- Moves the air of an axial fan: at least 1,500 m³/h in free air, blown toward the mounting face, and still delivering against 150 Pa.
- It sits round the motor's rotor, a stack of steel sheets 89.6 mm across that reaches from 26 to 61 mm behind the mounting face. Expected speed is 2,490 rpm.
- Host: a wall ring that takes turning parts up to 250 mm across. Blades stay at least 15 mm behind the mounting face, clear of a wire guard; nothing may lie more than 95 mm behind it.
- Loads: 0.75 Nm of starting torque, 10 N of thrust away from the mounting face, and centrifugal force in continuous running.
- The complete rotor is balanced to G6.3, so the blades must be evenly spaced.
- Damp workshop air.
- 50,000 a year; dedicated tools are acceptable.

1,500 m³/h through the ring between a 92 mm hub and 248.6 mm tips means 9.9 m/s. At 90 mm radius the blades run at 23.5 m/s, and a pitch of 31.5° advances 14.4 m/s, which leaves room for slip.

All five blades and their ring are blanked and pressed from one 1.21 mm S355 sheet. The tools fix the spacing, and no weld sits at the roots, where the blades bend. S355 also welds well to the rotor; paint protects it.

A collar drawn from the ring is 0.09 mm tight on the rotor and centres the impeller for laser welding. The fit stretches it to at most 0.09 / 89.5 x 210,000 = 211 MPa, below the 355 MPa yield.

Each blade leaves the flat ring over a wide ramp, with an emboss that stiffens the root. I estimate 150 MPa there, to be confirmed by an overspeed test. The blades end about 20 mm behind the mounting face.

The part in build123d (millimetres):

```python
"""Impeller."""

from math import cos, exp, hypot, radians, sin, tan
from build123d import *

ROTOR_R = 44.8
BLADES, TIP_R, SHEET = 5, 124.3, 1.21
COLLAR_TIGHT = 0.09  # centres it on the rotor stack for welding
COLLAR_R, COLLAR_Z, COLLAR_BEND = ROTOR_R - COLLAR_TIGHT / 2, 34.5, 1.5
RING_R, RING_Z = 51, 49
FOLD_R, RAMP, RAMP_TAPER = 51.3, 16, 0.08  # the ramp shortens toward the leading edge, in mm a degree
CUT_ANGLES = range(-34, 27, 5)
ROOT_X, TIP_X, ROOT_PITCH, TIP_PITCH = 60, 120, 29, 34
ROOT_SET, TIP_SET, CAMBER_R = 2, -0.5, 300
EMBOSS_R, EMBOSS_H, EMBOSS_L, EMBOSS_W = 58, 3.5, 9, 15
LEADING = [(45, 19.5), (54, 20), (124, 42.5)]
TRAILING = [(42, -24.5), (57, -26.5), (124, -40)]
TIP_ARC, TIP_ARC_ANGLE, CORNER_R = 91, -6, 4


def radial(r, angle, z=0):
    return Vector(r * cos(radians(angle)), r * sin(radians(angle)), z)


def profile(*corners):
    """Half section to revolve about z: corners are (r, z), or (r, z, radius) if rounded."""
    with BuildSketch(Plane.XZ) as half:
        Polygon(*[corner[:2] for corner in corners], align=None)
        for r, z, radius in (corner for corner in corners if len(corner) == 3):
            fillet(half.vertices().sort_by_distance((r, z, 0))[0], radius)
    return half.sketch


def blade_z(r, angle):
    """Middle of the sheet: a pitched, cambered blade that leaves the flat ring over a ramp, with an emboss at its root."""
    x, y, _ = radial(r, angle)
    span = (x - ROOT_X) / (TIP_X - ROOT_X)
    pitch = radians(ROOT_PITCH + span * (TIP_PITCH - ROOT_PITCH))
    blade = ROOT_SET + span * (TIP_SET - ROOT_SET) + y * tan(pitch) - y * y / (2 * CAMBER_R)
    emboss = EMBOSS_H * exp(-hypot((r - EMBOSS_R) / EMBOSS_L, y / EMBOSS_W) ** 2)
    up = min(max((r - FOLD_R) / (RAMP - RAMP_TAPER * angle), 0), 1)
    ramp = 1 - (1 - up) ** 3 * (1 + 3 * up)  # a tight fold at the ring, a wide blend into the blade
    return RING_Z + ramp * (blade + emboss)


def blade_skin(r, angle, side):
    """(r, z) of the sheet's front (-1) or back (1) in the radial cut at angle."""
    outward = (blade_z(r + 0.01, angle) - blade_z(r - 0.01, angle)) / 0.02
    around = (blade_z(r, angle + 0.01) - blade_z(r, angle - 0.01)) / radians(0.02 * r)
    half = side * SHEET / 2 * hypot(1, outward, around) / (1 + outward ** 2)
    return r - half * outward, blade_z(r, angle) + half


def blade_cut(angle, side):
    """The flat and the curve of one side of the sheet, in the radial cut at angle."""
    radii = [FOLD_R + (TIP_R + 4 - FOLD_R) * (k / 18) ** 2 for k in range(2, 19)]
    fold = (FOLD_R, RING_Z + side * SHEET / 2)
    points = [Vector(fold), *[Vector(blade_skin(r, angle, side)) for r in radii]]
    return [Edge.make_line((RING_R - 1, fold[1]), fold), Edge.make_spline(points, parameters=[FOLD_R, *radii])]


def impeller_outline():
    with BuildSketch() as blade:
        Polygon(*TRAILING, (2 * TIP_R, 0), *LEADING[::-1], align=None)
        with Locations(radial(TIP_R - TIP_ARC, TIP_ARC_ANGLE)):
            Circle(TIP_ARC, mode=Mode.INTERSECT)
        corners = blade.vertices().sort_by(Axis.Y)
        fillet([corners[0], corners[-1]], CORNER_R)
        fillet(blade.vertices().filter_by_position(Axis.X, RING_R, ROOT_X), 12)
    with BuildSketch() as outline:
        Circle(RING_R)
        with PolarLocations(0, BLADES):
            add(blade.sketch)
        fillet([v for v in outline.vertices() if abs(hypot(v.X, v.Y) - RING_R) < 0.01], 1.5)
    return outline.sketch


front, back = RING_Z - SHEET / 2, RING_Z + SHEET / 2
with BuildPart() as blade:
    for angle in CUT_ANGLES:
        near, far = blade_cut(angle, -1), blade_cut(angle, 1)
        with BuildSketch(Plane.XZ.rotated((0, 0, angle))):
            with BuildLine():
                add(near + far)
                Line(near[0] @ 0, far[0] @ 0)
                Line(near[1] @ 1, far[1] @ 1)
            make_face()
    loft()
with BuildPart() as impeller:
    revolve(profile((COLLAR_R, COLLAR_Z), (COLLAR_R + SHEET, COLLAR_Z), (COLLAR_R + SHEET, front, COLLAR_BEND),
                    (RING_R + 0.1, front), (RING_R + 0.1, back), (COLLAR_R, back, COLLAR_BEND + SHEET)), Axis.Z)
    with PolarLocations(0, BLADES):
        add(blade.part)
    extrude(impeller_outline(), 2 * RING_Z, mode=Mode.INTERSECT)

result = impeller.part
```
